- Holds a rubber grommet on a robot wrist's bending axis, where three leads of 3.5, 3 and 2.5 mm leave the wrist.
- Datum: the tops of two posts, 43 mm apart and centred on that axis, with M3 threads.
- The grommet fits a 12 mm hole in a 1 mm wall. Its lip stands 2 mm out on the side toward the posts.
- The part turns with the wrist, ±120 degrees, inside a fixed tube of 39 mm bore. The tube begins 7 mm above the posts and ends 26 mm above them; the grommet must sit beyond its end.
- The part goes in along the axis, through a 54 mm round opening in the wrist, before the tube is fitted.
- The leads carry plugs by then and can't be threaded through a closed hole.
- Light tugs and twist from the leads.
- 300 a year.

The part is a tall bridge that stands on the posts and reaches out through the tube. It is laser cut from 1 mm DC01, which is also the grommet's wall thickness, bent four times, tumbled and zinc plated.

Its legs are 30 mm apart over the outside and 20 mm broad. The corners therefore turn at √(15² + 10²) = 18.0 mm radius inside the tube's 19.5, which leaves 1.5 mm all round.

The top lies 29 mm above the posts. That is 3 mm past the tube's end, enough for the grommet's 2 mm lip.

A 4.5 mm slot runs from the 12 mm hole to one edge, and the leads slip in one at a time. The feet extend 3.2 mm past the screw centres. Their corners lie at √(24.7² + 10²) = 26.6 mm radius, and just pass the wrist's opening, which has 27.

CAD program (CadQuery, mm):

```python
"""Wrist saddle. Reaches out through the fixed tube, and holds the grommet on the axis."""

import cadquery as cq

# the origin is midway between the posts, on their tops
CLEARANCE = {3: 3.4, 4: 4.5, 5: 5.5, 6: 6.6, 10: 11}
SADDLE_T = 1
GROMMET_WRIST_HOLE = 12
WRIST_SLOT = 4.5
WRIST_POSTS = 43
WRIST_SADDLE = (28, 29, 20)


def along(corners):
    """Picks the edges that run through these (x, z) corners, on either side."""
    def picked(edge):
        c = edge.Center()
        return any(abs(abs(c.x) - x) < 0.01 and abs(c.z - z) < 0.01 for x, z in corners)
    return picked


def bent_hat(width, height, thick, end, breadth):
    """A hat-shaped strip, bent to an inside radius of one thickness."""
    inner, outer = width / 2, width / 2 + thick
    half = [(inner, height), (inner, 0), (end, 0), (end, thick), (outer, thick), (outer, height + thick)]
    outline = half + [(-x, z) for x, z in reversed(half)]
    return (
        cq.Workplane("XZ")
        .polyline(outline)
        .close()
        .extrude(breadth / 2, both=True)
        .edges("|Y")
        .filter(along([(outer, thick), (inner, height)]))
        .fillet(thick)
        .edges("|Y")
        .filter(along([(inner, 0), (outer, height + thick)]))
        .fillet(2 * thick)
    )


saddle = bent_hat(*WRIST_SADDLE[:2], SADDLE_T, WRIST_POSTS / 2 + 3.2, WRIST_SADDLE[2])

post_holes = (
    cq.Workplane("XY")
    .pushPoints([(i * WRIST_POSTS / 2, 0) for i in (-1, 1)])
    .circle(CLEARANCE[3] / 2)
    .extrude(2 * SADDLE_T)
)

top = cq.Workplane("XY", origin=(0, 0, WRIST_SADDLE[1]))
grommet_hole = top.circle(GROMMET_WRIST_HOLE / 2).extrude(2 * SADDLE_T)
slot = top.box(WRIST_SLOT, WRIST_SADDLE[2], 4 * SADDLE_T, centered=(True, False, True))

result = saddle.cut(post_holes).cut(grommet_hole).cut(slot)
```
